- Collects the air of two fans and spreads it over a HEPA filter in a safety cabinet, at up to 600 Pa.
- Datum: the centre of the frame it is welded to, at the frame's top face; x forward, z up. The frame's opening is 410 mm deep and 1,100 mm wide; its plate is 1,136 mm wide. Flat plates close the hood's ends.
- The fans blow forward into it and are carried by it. Outlet 68 mm high, 180 mm wide; M4 screws at ±30 and ±100 mm from its centre. Each fan's round housing, radius 86, has its axis 120 mm behind and 52 mm below the outlet's centre.
- For filter changes everything rises 13 mm. It must then clear a third fan's housing (radius 86, axis at x -257, z 116.5), a box with its underside at z 236.5, and the cabinet's front plane, at x 244 at z 0 and leaning back 9°.
- The cabinet's back is at x -363.5.
- Quantity: 300 a year.

The space is crowded, so the hood's profile follows its neighbours. It is one 1.5 mm steel sheet, 1,132 mm long, laser-cut, bent five times, welded and powder-coated.

- **Rear step.** Behind the fans' mounting face the hood is only 22 mm high. The fans' housings hang 5 mm above it. Raised, its rounded rear corner passes the third fan by 2.8 mm, to be checked on the first cabinet. A step 25 mm high would leave only about 0.1 mm. Paint alone can fill that, and bends and welds vary by more, so the hood could strike the fan before it has risen its 13 mm. The end plates' designer is asked to bring their step down from 25 to 22 mm too, so that they close the hood flush.
- **Mounting face.** It is vertical, at x -100, with two 68 x 180 mm outlets centred at z 165 and 450 mm to each side, clear of the third fan in the middle. Eight 5.4 mm holes take pressed-in M4 nuts.
- **Top.** At z 219 it rises to 232, 4.5 mm below the box.
- **Front.** It stands 67 mm high, then slopes back. A vertical front of full height would cross the leaning front plane.

Across the 242 mm slope, 600 Pa gives 0.0006 x 242² / 8 = 4.4 N mm per mm of width, or 12 MPa.

CAD program (build123d, mm):

```python
"""Plenum hood."""

from itertools import pairwise
from build123d import *

TOP = 1325
SHEET = 1.5
STIFF = 2
PLATE = 3
DECK = 800
HEPA = 110
SQUEEZED = 4
STACK = HEPA + 2 * SQUEEZED
MAIN = (450, 1140)
MAIN_X = 365
EXHAUST_X = 242
HOOD = [(224, 0), (224, 67), (35, 219), (-100, 219), (-100, 22), (-224, 22), (-224, 0)]  # the low rear step clears the third fan when the hood is raised
PAN = 45
OUTLET = (68, 180)
FAN_Y = 450
FAN_HOLES = [(a * 30, b * 100) for a in (-1, 1) for b in (-1, 1)]
FLIP = Rot(180, 0, 0)
CLINCH = {4: (5.4, 7.9, 2), 5: (6.4, 8.7, 2), 6: (8.7, 11, 4)}
PLENUM, EXHAUST_BOX = Pos(MAIN_X, 0, DECK + STACK + PLATE), Pos(EXHAUST_X, 0, TOP - SHEET - STACK - PLATE)
FANS = [*(PLENUM * Pos(HOOD[3][0], y, HOOD[3][1] - 54) * Rot(0, -90, 0) for y in (-FAN_Y, FAN_Y)), EXHAUST_BOX * Pos(-82, 0, -PAN) * FLIP]
FAN_SCREWS = [fan * Pos(x, y, STIFF) for fan in FANS for x, y in FAN_HOLES]


def strip(path, width, t=SHEET, plane=Plane.XZ):
    """Adds sheet that is bent along a path, to an inside radius of one thickness. The metal lies left of the path."""
    face = [Vector(p) for p in path]
    left = [Vector(a.Y - b.Y, b.X - a.X).normalized() for a, b in pairwise(face)]
    back = [p + (m + n) * (t / (1 + m.dot(n))) for p, m, n in zip(face, left[:1] + left, left + left[-1:])]
    radii = [2 * t if m.cross(n).Z > 0 else t for m, n in pairwise(left)]
    with BuildSketch(plane) as section:
        Polygon(*face, *back[::-1], align=None)
        for corner, r in [*zip(face[1:], radii), *zip(back[1:], (3 * t - r for r in radii))]:
            fillet(section.vertices().sort_by_distance(corner)[0], r)
    extrude(section.sketch, width / 2, both=True)


def pierce(places, d, depth=8):
    with Locations(*places):
        Cylinder(d / 2, 2 * depth, mode=Mode.SUBTRACT)


def local(frame, places):
    return [frame.inverse() * place for place in places]


with BuildPart() as p:
    strip(HOOD, MAIN[1] - 8)
    with Locations(*local(PLENUM, FANS[:2])):
        Box(*OUTLET, 8, mode=Mode.SUBTRACT)
    pierce(local(PLENUM, FAN_SCREWS[:8]), CLINCH[4][0])

result = p.part
```
